- The X-ray beam of an angiography stand leaves its housing through this part, which closes the housing against fluids.
- Datum: the beam's axis and the hood's outer surface.
- The hood has a centred opening 166 × 166 mm with 40 mm corner radii, in a wall 3 mm thick.
- Behind it, 3 mm below the outer surface, lies a flat metal frame with a centred round hole of 158 mm.
- The beam is up to 123 × 97 mm here and turns through 90°. Inside the 158 mm circle the part must be even and absorb little.
- Patients and staff may press on it with about 65 N.
- It is wiped with disinfectant, and no ledge may collect dirt.
- Yearly need: 400.

The beam asks for an even sheet of light elements, and the patient's side asks for something that doesn't shatter. Polycarbonate does both; an aluminium sheet would absorb more of the beam.

I cut it from 3 mm sheet, so it lies flush with the hood's surface when it rests on the frame. The plan is 165 × 165 mm with 39.5 mm corners, which leaves 0.5 mm all round in the opening. Left open, that gap is a groove 3 mm deep: it collects dirt, and fluid can creep from it between hood and frame into the housing. So once the hood is screwed on, the gap is filled all round, flush with the surface, with a neutral-cure silicone that is thin enough to run in. I choose an alkoxy type, because the oxime that some others give off can crack polycarbonate. The filling lies outside the 158 mm circle. Whenever the hood comes off, it is cut through and then made anew.

On the frame it overlaps the round hole by 82.5 − 79 = 3.5 mm at the middle of each side, and by about 21 mm at the corners. That is enough land to bond it, so there are no screws in the beam or on its wiped face. A flat outline needs no mould: a router cuts it straight from sheet, and the edge is scraped clean. A laser would char polycarbonate of this thickness and leave stress in its edge, which disinfectant can then crack.

CAD program (build123d, mm):

```python
"""Beam window. The z axis is the beam's axis and points out of the hood; z = 0 is the stand's isocentre, 512 above the hood's outer surface."""

import math
from build123d import *

THIN_WALL = 3
SEAM = 0.5  # gap between two covers


class Via(tuple):
    """In an outline: the point that an arc passes between two corners."""


def outline(*corners):
    """A face through corners (u, v) or (u, v, radius)."""
    nodes = []
    for before, here, after in zip(corners[-1:] + corners[:-1], corners, corners[1:] + corners[:1]):
        if len(here) == 2:
            nodes.append(here)
            continue
        p = Vector(here[:2])
        a, b = (Vector(before[:2]) - p).normalized(), (Vector(after[:2]) - p).normalized()
        half = math.radians(a.get_angle(b)) / 2
        reach, middle = here[2] / math.tan(half), p + (a + b).normalized() * here[2] * (1 / math.sin(half) - 1)
        nodes += [tuple(p + a * reach)[:2], Via(tuple(middle)[:2]), tuple(p + b * reach)[:2]]
    if sum(p[0] * q[1] - q[0] * p[1] for p, q in zip(nodes, nodes[1:] + nodes[:1])) < 0:
        nodes.reverse()
    edges = []
    for p, q, r in zip(nodes, nodes[1:] + nodes[:1], nodes[2:] + nodes[:2]):
        if isinstance(q, Via):
            edges.append(Edge.make_three_point_arc(tuple(p), tuple(q), tuple(r)))
        elif not isinstance(p, Via) and math.dist(p, q) > 1e-6:
            edges.append(Edge.make_line(p, q))
    return Face(Wire(edges))


def rounded(u0, u1, v0, v1, r=0):
    return outline(*[(u, v, r) if r else (u, v) for u, v in ((u0, v0), (u1, v0), (u1, v1), (u0, v1))])


def inset(face, by):
    return Face(face.outer_wire().offset_2d(-by)) if by else face


def slab(plane, face, start, end, mode=Mode.ADD):
    """Extrudes a face on a plane, between two heights."""
    return extrude(plane.offset(start) * face, amount=end - start, dir=plane.z_dir, mode=mode)


SEAT_Z = -715
SEAT_T = 15
SEAT_TOP = SEAT_Z + SEAT_T
BEAM_HOOD_H = 185
BEAM_WINDOW = 166
BEAM_TOP = SEAT_TOP + BEAM_HOOD_H


def beam_window():
    return rounded(-BEAM_WINDOW / 2, BEAM_WINDOW / 2, -BEAM_WINDOW / 2, BEAM_WINDOW / 2, 40)


with BuildPart() as window:
    slab(Plane.XY, inset(beam_window(), SEAM), BEAM_TOP, BEAM_TOP + THIN_WALL)  # the gap round it is filled with silicone once the hood is on

result = window.part
```
